- Job: line the outer wall of a vertical cooling duct inside a foil-wound 400 V transformer coil, and close off the pack of foil that is wound on it.
- Datum: the coil's axis and underside; the coil is 800 high.
- Inside it stand the duct's upright sticks, 10 wide and 57 apart along the long sides. Their outer faces lie on an oblong 238 x 450, corners R46.
- Outside it lies the next pack of foil, from 30 to 750 above the underside.
- The 0.7 foil crosses the duct at one short side, on a slant of 13.7 in 40. It meets this wall between 16.5 and 20 to one side of the middle, and must pass uncut.
- Facing turns across the duct differ by 15 V.
- Up to 0.63 MPa presses inward in a short circuit; about 200 W/m² flows into the duct.
- Dust collects between yearly cleanings. Resin is poured on the pack's ends later.
- 900 needed each year.

With only 15 V across the duct, this wall is there to keep dust and damp off the foil rather than to hold voltage. It can therefore be thin: 0.5 of epoxy prepreg, wound over the sticks and cured with the coil. It costs the heat about 200 x 0.0005 / 0.2 = 0.5 K.

The sticks carry the short-circuit force, so the barrier is only squeezed between them and the foil: 0.63 x 57 / 10 = 3.6 MPa. A stiff, thick tube would gain nothing.

The foil has to come through in one piece. I leave a slit 8 wide, from 14 to 22 off the middle, which clears the slanting foil by 2 or more on each side. It is 728 high, 4 past each edge of the foil. Above and below it the ring is whole.

An open slit would not close the pack off: beside the foil it has gaps of at least 2.5 on one side and 2 on the other, 728 high, and dust and damp would get in there. So the whole slit, 8 x 728, is filled round the foil with stiff, heat-resistant epoxy putty, flush with the wall. It goes in before the foil is laid down over it, and cures with the coil. The model shows the slit unfilled.

The barrier runs the coil's full 800, beyond the foil at both ends. Those rims form one side of the troughs into which the end resin is poured.

The model, in OpenSCAD:

```openscad
// Second barrier.

$fn = 192;

COIL_H = 800;
MID = 390;  // the windings' middle, above the coil's underside
LV_BORE = [101, 207, 28];  // sets the gap to the HV winding, for about 6.5% impedance
PACK_T = 4.5;
DUCT = 13;
FOIL_H = 720;
WRAP_T = 1;  // five turns of prepreg under the first turn of foil, and five over the last
PACK_AT = [for (k = [0:2]) WRAP_T + k * (PACK_T + DUCT)];
FOIL_RAMP = 40;  // the foil crosses each duct over this length, in line with its two bars, so that each pack has whole turns
BARRIER_T = 0.5;  // prepreg on both walls of each duct, slit where the foil crosses
BARRIER_SLIT = 8;  // filled round the foil with epoxy putty, which isn't drawn

// A coil's plan outline, [half width, half depth, corner radius], grown by a distance.
module grown(outline, by) {
    w = outline[0];
    d = outline[1];
    r = outline[2];
    offset(r = r + by)
        square([2 * (w - r), 2 * (d - r)], center = true);
}

// The band between two offsets of a coil's plan outline.
module ring(outline, inner, outer) {
    difference() {
        grown(outline, outer);
        grown(outline, inner);
    }
}

module shell(outline, inner, outer, height) {
    linear_extrude(height = height)
        ring(outline, inner, outer);
}

duct = 1;
wall = 1;

middle = PACK_AT[duct] - DUCT / 2 + wall * (DUCT - BARRIER_T) / 2;

difference() {
    shell(LV_BORE, middle - BARRIER_T / 2, middle + BARRIER_T / 2, COIL_H);
    translate([-wall * (FOIL_RAMP / 2 - BARRIER_SLIT / 4), LV_BORE[1] + middle, MID])
        cube([BARRIER_SLIT, DUCT, FOIL_H + BARRIER_SLIT], center = true);
}
```
